- Leads hot water from a heated stainless vessel down to a shut-off valve.
- Datum: underside of the vessel's floor, 1.2 mm 304 with a 20 mm hole.
- A base plate with a 31 mm hole lies 92.3 to 93.5 mm down. Right beneath it is a 1.5 mm collar plate, bored to suit this part, which steadies it.
- Valve: 20 mm bore, female G3/4, thread 14 mm deep. It must stay at least 10 mm below the collar.
- The valve's lever is pulled sideways by hand with up to 50 N, at worst 121 mm below the valve's upper end.
- Water up to 90 °C with salt, food acids and detergent. The vessel is pickled after joining.
- 600 a year. No step inside that could hold food.

A plain length of 304 tube, 27 x 20 mm, matches hole and valve bore, so the passage has no step, and it welds to the vessel without a change of metal. It is sawn, then turned and threaded at one end.

The length is 125 mm. With 14 mm screwed into the valve, the valve begins 111 mm down, 16 mm below the collar. The thread is 18 mm long, with 4 mm of run-out behind it and a chamfer in front. The full 27 mm diameter begins 23 mm from the end, so the collar bears on a smooth part.

A G3/4 thread leaves about 2 mm of wall at its root. The lever's 50 N x 121 mm = 6 N·m gives 6,050 / 720 mm³ = 8 MPa there. The collar keeps most of this moment off the thin floor.

CAD program (CadQuery, mm):

```python
"""Drain stub, drawn upside down: z = 0 is its threaded lower end, and the end at z = -DRAIN_L meets the underside of the vessel's floor."""

import cadquery as cq

G34 = (26.441, 1.814)
DRAIN_D = 27
DRAIN_BORE = 20
DRAIN_L = 125
DRAIN_THREAD = 18


def pipe_end():
    """Outline of a G3/4 end."""
    r = G34[0] / 2
    return [(DRAIN_BORE / 2, 0), (r - 1.5, 0), (r, -1.5), (r, -DRAIN_THREAD - 4), (DRAIN_D / 2, -DRAIN_THREAD - 5)]


outline = [*pipe_end(), (DRAIN_D / 2, -DRAIN_L), (DRAIN_BORE / 2, -DRAIN_L)]

result = cq.Workplane("XZ").polyline(outline).close().revolve(360, (0, 0, 0), (0, 1, 0))
```
